We need the end cover of a robot wheel's hub, 20,000 a year. It turns with the wheel, shuts in the position sensor and comes off when that is changed.

Measured along the axle from the wheel's middle plane: the hub's neck ends at 33.5 with a 36 mm H7 bore, an O-ring in a recess at its mouth, and three M3 threads on a 48 mm circle. In that bore, a 35 mm bearing's outer ring ends at 20.5 and must be kept from creeping out under 300 N. The standing sensor, 26 mm across, fills the middle up to 32.8, where its chip faces the axis. A magnet of 6 x 2.5 mm, magnetised across, must turn 1 mm in front of the chip. The chip allows 0.3 mm off the axis, and its own mounting may use 0.09 mm.

Nothing should stand out beyond 45. Expect knocks, splashes and -20 to +40 °C.

The cap has to centre a magnet, hold a bearing and take knocks. Die-cast A380 does all three, and since it is not magnetic it leaves the magnet's field alone.

A spigot of 35.98 mm centres it in the neck. The magnet's pocket, 6.05 mm, is bored in the same chucking, so pocket and spigot add only about 0.035 mm to the 0.09 mm already used. The pocket's floor at 36.3 puts the magnet's face at 33.8, 1 mm from the chip.

The spigot's nose ends at 20.6, 0.1 mm short of the bearing: the flange can then close fully on the O-ring, and the ring still can't creep out. Inside, a bore of 31 mm at its mouth, narrowing with the draft, clears the sensor by at least 2 mm all round.

The flange, 56 mm across and 3 mm thick, takes three screws. The dome ends at 39.5, level with their heads. Paint protects the outside.

The part in FreeCAD (millimetres):

```python
"""Encoder cap."""

import FreeCAD as App
import Part
from FreeCAD import Vector
from math import cos, pi, radians, sin, tan

SPIGOT_PLAY = 0.02
SCREW_HOLE_D = 3.4
FAR_BEARING, FAR_Z = (17, 35, 10), 10.5  # 6003-2RS C3
NECK_Z = 33.5
NECK_BORE = 36
INNER_DRAFT = 2
CAP_D, CAP_WALL, CAP_BORE, CAP_GAP = 56, 3, 31, 0.1
DOME_D, DOME_TOP_D, DOME_Z = 39, 34, 39.5
CAP_BOSS_D = 10
CAP_SCREWS = 3
CAP_SCREW_CIRCLE = 48
TARGET_H = 2.5
TARGET_POCKET_D = 6.05
TARGET_Z = 33.8
CLIP_Z = FAR_Z + FAR_BEARING[2]


def lean(height, angle):
    """How far a drafted wall moves over its height."""
    return height * tan(radians(angle))


def section(points):
    """A closed outline through points (r, z); a third number rounds that corner."""
    corners = [Vector(p[0], 0, p[1]) for p in points]
    stops = []
    for i, p in enumerate(points):
        corner = corners[i]
        if len(p) == 3:
            back = (corners[i - 1] - corner).normalize()
            ahead = (corners[(i + 1) % len(corners)] - corner).normalize()
            half_angle = back.getAngle(ahead) / 2
            setback = p[2] / tan(half_angle)
            middle = corner + (back + ahead).normalize() * (p[2] / sin(half_angle) - p[2])
            stops.append((corner + back * setback, middle, corner + ahead * setback))
        else:
            stops.append((corner,))
    edges = []
    for i, stop in enumerate(stops):
        edges.append(Part.LineSegment(stops[i - 1][-1], stop[0]).toShape())
        if len(stop) == 3:
            edges.append(Part.Arc(*stop).toShape())
    return Part.Face(Part.Wire(edges))


def cap_outside():
    """The dome, from the axis to its foot on the flange."""
    return [(0, DOME_Z), (DOME_TOP_D / 2, DOME_Z, 3), (DOME_D / 2, NECK_Z + CAP_WALL, 1.5)]


def cap_spigot():
    """The turned spigot, from the flange to its nose, which stops the far bearing's outer ring."""
    r, nose = (NECK_BORE - SPIGOT_PLAY) / 2, CLIP_Z + CAP_GAP
    return [(r, NECK_Z), (r, nose + 1.5), (r - 0.8, nose)]


def cap_inside(stock=0):
    """The cored inside, from the nose to the end of the magnet's boss."""
    nose, ceiling = CLIP_Z + CAP_GAP, DOME_Z - CAP_WALL
    return [(CAP_BORE / 2 + lean(stock, INNER_DRAFT), nose - stock), (CAP_BORE / 2 - lean(ceiling - nose, INNER_DRAFT), ceiling, 1.5),
            (CAP_BOSS_D / 2 + 0.3, ceiling, 1), (CAP_BOSS_D / 2, TARGET_Z + 0.2, 0.5)]


def cap_pocket():
    """The encoder magnet's pocket, bored in one chucking with the spigot, from its mouth to its floor."""
    r, mouth = TARGET_POCKET_D / 2, TARGET_Z + 0.2
    return [(r + 0.3, mouth), (r, mouth + 0.3), (r, TARGET_Z + TARGET_H)]


half = section([*cap_outside(), (CAP_D / 2 - 0.5, NECK_Z + CAP_WALL), (CAP_D / 2, NECK_Z + CAP_WALL - 0.5), (CAP_D / 2, NECK_Z), *cap_spigot(),
                *cap_inside(), *cap_pocket(), (0, TARGET_Z + TARGET_H)])
cap = half.revolve(Vector(0, 0, 0), Vector(0, 0, 1), 360)
for i in range(CAP_SCREWS):
    angle = 2 * pi * i / CAP_SCREWS
    foot = Vector(CAP_SCREW_CIRCLE / 2 * cos(angle), CAP_SCREW_CIRCLE / 2 * sin(angle), NECK_Z - 1)
    cap = cap.cut(Part.makeCylinder(SCREW_HOLE_D / 2, CAP_WALL + 2, foot))

result = cap
Part.show(result)
```
